A folding propeller has two blades that turn on 8 mm steel spacers, 20.5 mm either side of the rotor's axis. The spacers stand on a holder below, and this part ties their tops together; M5 button-head screws, 9.5 mm across the head, pass down through part and spacer. The blades' 16 mm washers run against its underside.

At 5,200 rpm each blade pulls outward with 1.5 kN, halfway up between holder and part, and lifts with 46 N. The holder's own M3 cap screws, with 5.5 mm heads, sit 9.5 mm from the axis in both directions and should come out with the propeller still assembled. The rotor flies through spray. Make 3,000 a year.

The blades pull in opposite directions, so a straight strap between the spacers lets the two pulls cancel. If it takes half of each, that is 750 N. The weakest section, through a 5.2 mm pivot hole, is about 28 mm², which gives 27 MPa. That is low for 7075-T6, and the 3 mm thickness keeps the strap stiff against lift.

The width of 16 mm matches the washers. The ends are round, and the strap is 84 mm long. It is laser-cut from sheet; the pivot holes are drilled in the same set-up as a recess, so that they stay true to each other. The recess, 11 mm wide and 0.7 deep, takes the M5 heads and a little weight. Anodising protects it.

Four scallops of 3.2 mm radius bite into the edges above the holder's screws. A 5.5 mm head passes through them, so the whole propeller comes off without opening the blade pivots.

CAD program (FreeCAD, mm):

```python
"""Blade bridge."""

import FreeCAD as App
import Part
from FreeCAD import Vector

HOLDER_SQUARE = 19
BLADE_PIVOT = 20.5
BLADE_SCREW_CLEAR = 5.2
BRIDGE_L, BRIDGE_W, BRIDGE_T, BRIDGE_POCKET, SCALLOP_R = 84, 16, 3, (76, 11, 0.7), 3.2
HOLDER_SCREWS = [(x * HOLDER_SQUARE / 2, y * HOLDER_SQUARE / 2) for x in (-1, 1) for y in (-1, 1)]
BLADE_PIVOTS = ((BLADE_PIVOT, 0), (-BLADE_PIVOT, 0))


def circles(d, points):
    return [Part.makeCylinder(d / 2, BRIDGE_T, Vector(x, y, 0)) for x, y in points]


def slot(length, width, z=0):
    r = width / 2
    x = length / 2 - r
    edges = [
        Part.LineSegment(Vector(-x, -r, z), Vector(x, -r, z)).toShape(),
        Part.Arc(Vector(x, -r, z), Vector(x + r, 0, z), Vector(x, r, z)).toShape(),
        Part.LineSegment(Vector(x, r, z), Vector(-x, r, z)).toShape(),
        Part.Arc(Vector(-x, r, z), Vector(-x - r, 0, z), Vector(-x, -r, z)).toShape(),
    ]
    return Part.Face(Part.Wire(edges))


bridge = slot(BRIDGE_L, BRIDGE_W).extrude(Vector(0, 0, BRIDGE_T))
bridge = bridge.cut(circles(2 * SCALLOP_R, HOLDER_SCREWS))
bridge = bridge.cut(circles(BLADE_SCREW_CLEAR, BLADE_PIVOTS))
pocket = slot(*BRIDGE_POCKET[:2], z=BRIDGE_T).extrude(Vector(0, 0, -BRIDGE_POCKET[2]))
bridge = bridge.cut(pocket)

result = bridge
Part.show(result)
```
